- Datum: y back from the inner face of a stove's front wall, z up from the firebox floor.
- This upright duct carries combustion air from a sill duct to another duct over the door, and warms it on the way. There is one in each front corner, so 4,000 a year.
- Below: the sill duct's upper face is at z 83.2 at the front wall and falls 20 degrees toward the back. Its port is 40 wide and reaches from y 5 to 37.
- Above: the upper duct's underside is at z 330.8 at the front wall and rises 55 degrees toward the back. Its port is 40 wide and reaches from y 5 to 37.
- Both ports are centred 295 mm from the stove's centreline. The side wall is at 322, and a door catch reaches out to 261.
- The pair shares the air of a 23 cm2 inlet.
- Welded airtight at both ends, beside the fire.

A closed section with two plain ends suits sawn box tube, with no seam to weld along its length. I take mild steel tube 50 by 40 with 3 mm walls. Its bore of 44 by 34 mm is about 15 cm2, so the pair has 30 cm2 against the 23 cm2 inlet and does not throttle it. The 44 mm bore also covers the 40 mm ports.

Centred at 295, the tube reaches from 270 to 320. That clears the catch by 9 mm and the side wall by 2.

The ends are sawn to the slopes they meet, 20 degrees below and 55 degrees above, so both close on flat faces and need only one weld round them. It is made before the ducts go into the stove: there the tube's front lies against the front wall and its outer side 2 mm from the side wall, out of a torch's reach. Only the back and the inner side have room for a full fillet; the bead is ground flush with the tube along the front, and to less than 2 mm along the outer side. The length is 283 mm on the centreline, 248 along the front and 319 along the back. Both bevels run across the 40 mm depth only, so one piece fits either corner.

The part in CadQuery (millimetres):

```python
"""Corner duct. Bevelled to the sill duct below and the duct over the door (WASH) above.

The origin is on the tube's centreline at its lower bevel: 20 mm behind the front wall's
inner face and 75.9 above the firebox floor. FLOOR_Z and WASH_Z are heights above the ground.
"""

from math import cos, radians, tan
import cadquery as cq

T_DUCT = 3
FLOOR_Z = 345
SILL_H = 80
SILL_SLOPE = 20
WASH_Z = 681
WASH_SLOPE = 55
POST_W = 50
POST_D = 40


def slope(angle):
    return tan(radians(angle))


def box_tube(width, depth, length, wall=T_DUCT):
    bore = (
        cq.Workplane("XY")
        .rect(width - 2 * wall, depth - 2 * wall)
        .extrude(length)
        .edges("|Z")
        .fillet(wall)
    )
    return (
        cq.Workplane("XY")
        .rect(width, depth)
        .extrude(length)
        .edges("|Z")
        .fillet(2 * wall)
        .cut(bore)
    )


POST_FOOT = FLOOR_Z + SILL_H + T_DUCT / cos(radians(SILL_SLOPE)) - POST_D / 2 * slope(SILL_SLOPE)
POST_L = WASH_Z - T_DUCT / cos(radians(WASH_SLOPE)) + POST_D / 2 * slope(WASH_SLOPE) - POST_FOOT

# Side view of the duct between its two bevels, wider than the post
side = (
    cq.Workplane("YZ")
    .polyline([
        (-POST_D, POST_D * slope(SILL_SLOPE)),
        (POST_D, -POST_D * slope(SILL_SLOPE)),
        (POST_D, POST_L + POST_D * slope(WASH_SLOPE)),
        (-POST_D, POST_L - POST_D * slope(WASH_SLOPE)),
    ])
    .close()
    .extrude(POST_W, both=True)
)

duct = (
    box_tube(POST_W, POST_D, POST_L + 2 * POST_D)
    .translate((0, 0, -POST_D))
    .intersect(side)
)

result = duct
```
